Spatter and swinging loads must be kept off the shoulder motor of a hired welding robot, which sticks out 230 mm from its flange, measures 130 mm across its flats and has plugs hanging to 103 mm below its axis. Measured from the motor's axis and flange, the turret offers a flat lip 116 mm ahead, with M5 threads 52 mm along and 28 mm below, and 83 mm along and 73 mm below; the lip's shoulder slants from 6.5 mm along and 20.5 mm above to 77.5 mm along and 85 mm below, and a strap from the turret's top ends in an M5 screw 46 mm along, 21 mm behind and 125 mm above. The cover comes off for motor service, carries no working load, and is needed 1,000 times a year.

The cover has to take knocks and hot spatter, which rules out thin plastic. A deep, rounded cup in sheet would need press tools or much welding. At 1,000 a year, a sand casting in A356 gives the shape in one piece.

It is cast rim up round a single core, which also forms the slanted rim, so the edge needs no milling. The rim follows the turret's shoulder with about 1 mm of gap. The skin narrows toward the closed end, so the pattern draws. The wall is 8 to 9 mm at the lip, where the screws hold, and thins to 5 to 8 mm farther back. The end wall is 6 mm thick and clears the motor by 7 mm. Under the power plug, the floor leaves 3.6 to 3.9 mm. A floor 3 mm higher would leave only 0.6 to 0.9 mm, less than a sand casting strays, so the hood could press on the plug.

Only the screw seats are milled. Two counterbores leave 4 mm under the heads, and a flat on top takes the strap and its M5 thread.

The model, in CadQuery:

```python
"""Motor hood, drawn in the turret's frame: X ahead, Y along the motor from its flange, Z up.

The motor's axis lies at X 75, Z 425, and its flange at Y -36.
"""

from math import acos, atan2, cos, hypot, sin
import cadquery as cq

CLEARANCE = {5: 5.5}
COUNTERBORE = {5: 10}
TURRET_TOP = 550
HOOD_LIP = 191
HOOD_SEAM = ((-42, 466), (42, 341), (68, 336), (69, 305))  # Y, Z
HOOD_ROWS = ((-30, 0, 0), (100, 3, 0), (150, 4.5, 6), (180, 7, 20), (197, 12, 34), (207, 20, 44))  # Y, taper, fall of the roof


def belt(plane, circles, less=0):
    """The wire of a belt laid anticlockwise round circles (u, v, r)."""
    circles = [(cq.Vector(u, v), r - less) for u, v, r in circles]
    legs = []
    for (a, ra), (b, rb) in zip(circles, circles[1:] + circles[:1]):
        turn = atan2((b - a).y, (b - a).x) - acos((ra - rb) / (b - a).Length)
        out = cq.Vector(cos(turn), sin(turn))
        legs.append((a + out * ra, b + out * rb))
    path = plane.moveTo(legs[0][0].x, legs[0][0].y)
    for (_, b), (c, _) in zip(legs, legs[1:] + legs[:1]):
        path = path.lineTo(b.x, b.y).tangentArcPoint((c.x, c.y), relative=False)
    return path.close().val()


def faired(rows, count):
    """Rows at even steps, on curves that pass through the given rows and never overshoot them."""
    steps = [hypot(b[0] - a[0], max(abs(v - u) for u, v in zip(a[1:], b[1:]))) for a, b in zip(rows, rows[1:])]
    rates = [[(v - u) / h for u, v in zip(a, b)] for a, b, h in zip(rows, rows[1:], steps)]
    slopes = [rates[0], *([2 * p * q / (p + q) if p * q > 0 else 0 for p, q in zip(a, b)] for a, b in zip(rates, rates[1:])), rates[-1]]
    out = []
    for i in range(count):
        s, k = i * sum(steps) / (count - 1), 0
        while k < len(steps) - 1 and s > steps[k]:
            s, k = s - steps[k], k + 1
        t, h = s / steps[k], steps[k]
        out.append([(1 + 2 * t) * (1 - t) ** 2 * a + t * (1 - t) ** 2 * h * p + t * t * (3 - 2 * t) * b + t * t * (t - 1) * h * q
                    for a, b, p, q in zip(rows[k], rows[k + 1], slopes[k], slopes[k + 1])])
    return out


HOOD_SCREWS = [(16, 397), (47, 352)]  # Y, Z


def hood_section(y, less, fall):  # inside, its floor clears the power plug by 3.6
    return belt(
        cq.Workplane("XZ", origin=(0, y, 0)),
        [(177, 332, 24), (85 + fall / 2, 437 - fall / 2, 116 - fall / 2), (28, 521 - fall, 32), (44, 356, 48)],
        less,
    )


hood_skin = cq.Workplane(obj=cq.Solid.makeLoft([hood_section(*row) for row in faired(HOOD_ROWS, 20)]))

hood_room = cq.Workplane(obj=cq.Solid.makeLoft(
    [hood_section(*row) for row in ((-40, 10, 0), (100, 10, 0), (150, 10.5, 6), (178, 12, 20), (193, 16, 33), (201, 22, 42))],
    True,
))

hood_seam = (
    cq.Workplane("YZ", origin=(-20, 0, 0))
    .polyline([*HOOD_SEAM, (-60, 305), (-60, 466)])
    .close()
    .extrude(240)
)

motor_hood_casting = hood_skin.cut(hood_room).cut(hood_seam)

# Seat of the strap on the roof, and the M5 thread for its screw
strap_pocket = (
    cq.Workplane("XY", origin=(54, -9.5, TURRET_TOP))
    .rect(24, 71)
    .extrude(5)
    .edges("|Z")
    .fillet(8.5)
)
strap_thread = cq.Workplane("XY", origin=(54, 10, TURRET_TOP)).circle(5 / 2).extrude(-9.6)

# Counterbored M5 clearance holes through the front wall
screw_heads = cq.Workplane("YZ", origin=(HOOD_LIP + 4, 0, 0)).pushPoints(HOOD_SCREWS)
counterbores = screw_heads.circle(COUNTERBORE[5] / 2).extrude(7)
screw_holes = (
    cq.Workplane("YZ", origin=(HOOD_LIP + 4, 0, 0))
    .pushPoints(HOOD_SCREWS)
    .circle(CLEARANCE[5] / 2)
    .extrude(-4.5)
)

result = (
    motor_hood_casting
    .cut(strap_pocket)
    .cut(strap_thread)
    .cut(counterbores)
    .cut(screw_holes)
)
```
